This seal keeps rain (IP43) out of a drone's hull under a thin plastic lid that is opened at every battery change. It lies on a flat ledge that ends at radius 179 mm, or 177 mm from the axis at the tail, where the hull is cut flat; closing hooks sweep the ledge out to radius 172.5 mm. The shut lid's edge is about 2 mm wide, stands 3.4 mm above the ledge at radii 176 to 178 mm, and runs straight across the tail 173 to 175 mm from the axis. The lid slides round by 6° as it closes, and the whole closing force should stay near 100 N. 120 a year.

A thin lid pulled down at separate points needs a soft seal with plenty of travel. I use closed-cell EPDM sponge, 14 to 20 kPa at 25% squeeze, with a slip skin because the lid's edge turns on it.

It is 5 mm thick, so the edge at 3.4 mm squeezes it by 1.6 mm, or 32%. At 32% the foam presses about 1.3 times as hard as at 25%, so 18 to 26 kPa. Under an edge about 2.2 mm wide and 1,110 mm long, that makes 44 to 63 N. The foam dragged down beside the edge adds perhaps half as much again, so the force should stay under about 100 N. The common soft grade runs up to 35 kPa at 25%, which would make 110 N under the edge alone, so the sheet must come from its soft end.

The ring spans radii 173 to 179 mm: just clear of the hooks, and out to the end of the flat ledge. At the tail both edges are cut straight, 3.5 mm inside their circles, so the strip stays under the lid's straight edge. One flat shape at this volume is laser-cut from sheet in one piece, without a joint that could leak, and needs no die.

CAD program (build123d, mm):

```python
"""Lid gasket."""

from build123d import *

GASKET_IN, GASKET_OUT, GASKET_FLAT, GASKET_T = 173, 179, 3.5, 5  # soft closed-cell EPDM sponge with a slip skin, 14 to 20 kPa at 25%; squeezed 32% at the hooks and 26% at least between them

with BuildPart() as gasket:
    with BuildSketch():
        for radius, mode in ((GASKET_OUT, Mode.ADD), (GASKET_IN, Mode.SUBTRACT)):
            add(split(Circle(radius, mode=Mode.PRIVATE), Plane.YZ.offset(GASKET_FLAT - radius), mode=Mode.PRIVATE), mode=mode)  # flat at the tail, toward -x
    extrude(amount=GASKET_T)

result = gasket.part
```
